The crank swings a toy's lift lever through 68° while turning one way at 5 rpm.

Datum: the crank's axis on the toy's middle plane; distances run outward. An acetal gear turns freely on the 4 mm steel shaft. Its face at 8 mm carries eight radial ridges, 90° and 0.65 mm high, from radius 2.8 to 4.4, pressed outward with 14 N. The crank must be driven by these ridges and let them slip at about 0.1 N m. The shaft, which turns with the crank, ends at 16.5 mm. That end must set the crank's depth.

The gearbox gives a 9.2 mm bearing bore from 8.3 to 11.5 mm. The lid's outside is at 18.5 mm, with a 9.7 mm hole.

The lever pivots 25.04 mm from the crank's axis. Its slot, 4.8 mm at its narrowest, starts at 22.2 mm and is closed at 25.6. Forcing the lever puts 24 N on the crank. 200,000 a year.

The throw follows from the lever: 25.04 × sin 34° = 14 mm.

One PA6 moulding does four jobs. The hub, about 9 mm across, runs in the gearbox bore. Its inner face has eight grooves that take the gear's ridges and form the slip clutch; PA6 slides well on acetal. The arm, 2.6 mm thick, lies between lid and lever with 0.7 and 0.4 mm clear. The pin, 4.6 mm across, ends 0.3 mm short of the slot's floor.

Forced, the pin bends with 24 N × 1.95 mm = 47 N mm. Cored out to 1.7 mm, it has a section modulus of about 9.4 mm³, so the stress is only 5 MPa.

The shaft's bore is 3.96 mm, a press fit. It ends in a 1.6 mm floor at 16.5 mm, so the shaft's end stops the crank at the depth that sets the clutch. A pit from outside keeps that floor thin.

The model, in build123d:

```python
"""Crank. The arm points to +x; the hub's end is the clutch's other half. It is pressed on until the shaft meets the floor of its bore, which sets the spring."""

import math
from build123d import *

DRAFT = 0.8
GRIP = 0.01
CRANK_SHAFT_D = 4
CRANK_THROW = 14
CRANK_PIN_D = 4.6
CRANK_HUB_D = 9
CRANK_W = (19.2, 21.8, 25.3)
RATCHET_W = 8
RATCHET_H = 0.8
RATCHET_R = 2.8
RATCHET_TEETH = 8
CRANK_SHAFT_W = (-9.5, 16.5)


def rim(points, radii):
    """A closed wire through the points, its corners rounded as far as the sides allow."""
    n = len(points)
    ways = [((points[i - 1] - p).normalized(), (points[(i + 1) % n] - p).normalized()) for i, p in enumerate(points)]
    halves = [math.acos(max(-1, min(1, u.dot(v)))) / 2 for u, v in ways]
    wanted = [r / math.tan(h) for r, h in zip(radii, halves)]
    room = [min(1, 0.95 * (points[(i + 1) % n] - p).length / (wanted[i] + wanted[(i + 1) % n] or 1e-9)) for i, p in enumerate(points)]
    cuts = [t * min(room[i - 1], room[i]) for i, t in enumerate(wanted)]
    edges = []
    for i, (p, (u, v), h, t) in enumerate(zip(points, ways, halves, cuts)):
        if t:
            edges.append(Edge.make_three_point_arc(p + u * t, p + (u + v).normalized() * t * (1 - math.sin(h)) / math.cos(h), p + v * t))
        k = (i + 1) % n
        edges.append(Edge.make_line(p + v * t, points[k] + ways[k][0] * cuts[k]))
    return Wire(edges)


def radii(outline):
    return [p[2] if len(p) > 2 else 0 for p in outline]


def station(outline, x):
    """An outline of (y, z, corner radius) across x."""
    return rim([Vector(x, p[0], p[1]) for p in outline], radii(outline))


def gripping(d):
    """The hole into which a pin is pressed."""
    return d * (1 - GRIP)


def lean(height, draft=DRAFT):
    return abs(height) * math.tan(math.radians(draft))


def post(at, d, z0, z1, draft=DRAFT):
    """A round post, or the pin that cores a hole: d across at z0, narrowing by the draft toward z1."""
    plane = Plane((at[0], at[1], z0), x_dir=(1, 0, 0), z_dir=(0, 0, z1 - z0))
    return Solid.make_cone(d / 2, d / 2 - lean(z1 - z0, draft), abs(z1 - z0), plane) if draft else Solid.make_cylinder(d / 2, abs(z1 - z0), plane)


def bore(at, d, z0, z1):
    return post(at, d, z0, z1, 0)


def ratchet(z, start, reach, turn=0.0):
    """Ridges of 90 degrees, spoke-wise on the face z from one radius to another."""
    ridge = Solid.extrude(Face(station([(-RATCHET_H, z), (RATCHET_H, z), (0.15, z + RATCHET_H - 0.15), (-0.15, z + RATCHET_H - 0.15)], start)), (reach - start, 0, 0))
    return [Rot(0, 0, turn + 360 * k / RATCHET_TEETH) * ridge for k in range(RATCHET_TEETH)]


low, high, tip = CRANK_W
with BuildPart() as crank:
    with BuildSketch(Plane.XY.offset(low)):
        SlotCenterPoint((CRANK_THROW / 2, 0), (CRANK_THROW, 0), CRANK_HUB_D + 1.4)
    extrude(amount=high - low, taper=1)
    add([post((0, 0), CRANK_HUB_D + 0.25, low + 0.1, RATCHET_W, 0.7), post((CRANK_THROW, 0), CRANK_PIN_D + 0.06, high - 0.1, tip, 0.6)])
    add([bore((0, 0), gripping(CRANK_SHAFT_D), 7, CRANK_SHAFT_W[1]), post((0, 0), 2 * RATCHET_R - 0.3, RATCHET_W, RATCHET_W + 1.6, 25), *ratchet(RATCHET_W, 2.15, CRANK_HUB_D)], mode=Mode.SUBTRACT)
    add([post((0, 0), 5.2, high + 1, CRANK_SHAFT_W[1] + 1.6), post((CRANK_THROW, 0), 1.7, tip + 0.5, high - 1)], mode=Mode.SUBTRACT)

result = crank.part
```
